1,000 a year are needed of the piece that links a motor shaft to the friction ring of its holding brake. The ring must stay free to slide along the axis.

Zero is the ring's front face when the brake is applied; plus is rearward.

- Shaft: 16.96 mm across, with two flats 15.6 mm apart that start at a step at +0.6 mm and run to the shaft's rear end.
- Friction ring: 2 mm thick, 28 mm bore. Six slots at 60° open to the bore, 4.1 mm wide, reaching 17.8 mm radius. The ring is a brittle moulded compound.
- In front of the ring is the brake's armature, which presses on it at 0 and does not turn. Its bore is 21 mm, and this piece must not touch it.
- Behind the ring is a fixed plate with a 35 mm bore.
- Another part on the shaft starts at +2.5 mm.
- Torque: 1 N m, either way, with shock when the brake stops the motor from 4,140 rpm.
- The joint between shaft and this piece must not rattle.

A thin star does this job: a 22 mm disc with six blades, 3.9 mm wide, reaching 16.6 mm radius. The blades have 0.1 mm a side in the ring's slots, so the ring slides freely, and their corners clear the fixed plate's bore by 0.8 mm.

The bore has two flats, 15.72 mm apart. They carry the torque, and the hub stops against the step where the shaft's flats begin. Retaining compound fills the remaining play.

Each blade is split by a 1.3 mm slot from 12 mm radius, which leaves two tines 1.3 mm wide. If one tine takes a blade's whole share at its tip, 1,000 / (6 × 16.6) = 10 N acts on a 4 mm lever. With a section modulus of 1.21 × 1.3² / 6 = 0.34 mm³ that is about 120 MPa.

Hard 301 strip, 1.21 mm thick, leaves a wide margin for shock. It is laser-cut and tumbled, which also takes the burrs off the edges that rub on the ring.

The model, in CadQuery:

```python
"""Brake hub. Six forked blades drive the friction ring and take the shock of a stop.

Here z = 0 is the hub's front face, which sits at +0.6 mm in the brief; plus is rearward in both.
"""

import math
import cadquery as cq

SLIP_PLAY = 0.02
REAR_BEARING = (17, 26, 5, 54.5)  # 6803
SHAFT_FLATS = 15.6
SHAFT_TAIL_D = REAR_BEARING[0] - 2 * SLIP_PLAY
HUB_D = 22
HUB_T = 1.21
BLADES = 6
BLADE_W = 3.9
BLADE_R = 16.6
FORK_W = 1.3
FORK_R = 12


def corners_on(body, d):
    """The corners where the blades meet the circle d."""
    return body.edges("|Z").filter(
        lambda e: abs(math.hypot(e.Center().x, e.Center().y) - d / 2) < 0.01
    )


bore = (
    cq.Workplane("XY")
    .circle(SHAFT_TAIL_D / 2 + 0.08)
    .extrude(HUB_T)
    .intersect(
        cq.Workplane("XY").box(HUB_D, SHAFT_FLATS + 0.12, HUB_T, centered=(True, True, False))
    )
)

blade = (
    cq.Workplane("XY")
    .box(BLADE_R, BLADE_W, HUB_T, centered=(False, True, False))
    .edges("|Z")
    .fillet(0.5)
)

forks = (
    cq.Workplane("XY")
    .polarArray(BLADE_R, 0, 360, BLADES)
    .slot2D(2 * (BLADE_R - FORK_R), FORK_W)
    .extrude(HUB_T)
)

hub = cq.Workplane("XY").circle(HUB_D / 2).extrude(HUB_T)
for i in range(BLADES):
    hub = hub.union(blade.rotate((0, 0, 0), (0, 0, 1), i * 360 / BLADES))
hub = corners_on(hub, HUB_D).fillet(0.8)
hub = hub.cut(forks).cut(bore)

result = hub
```
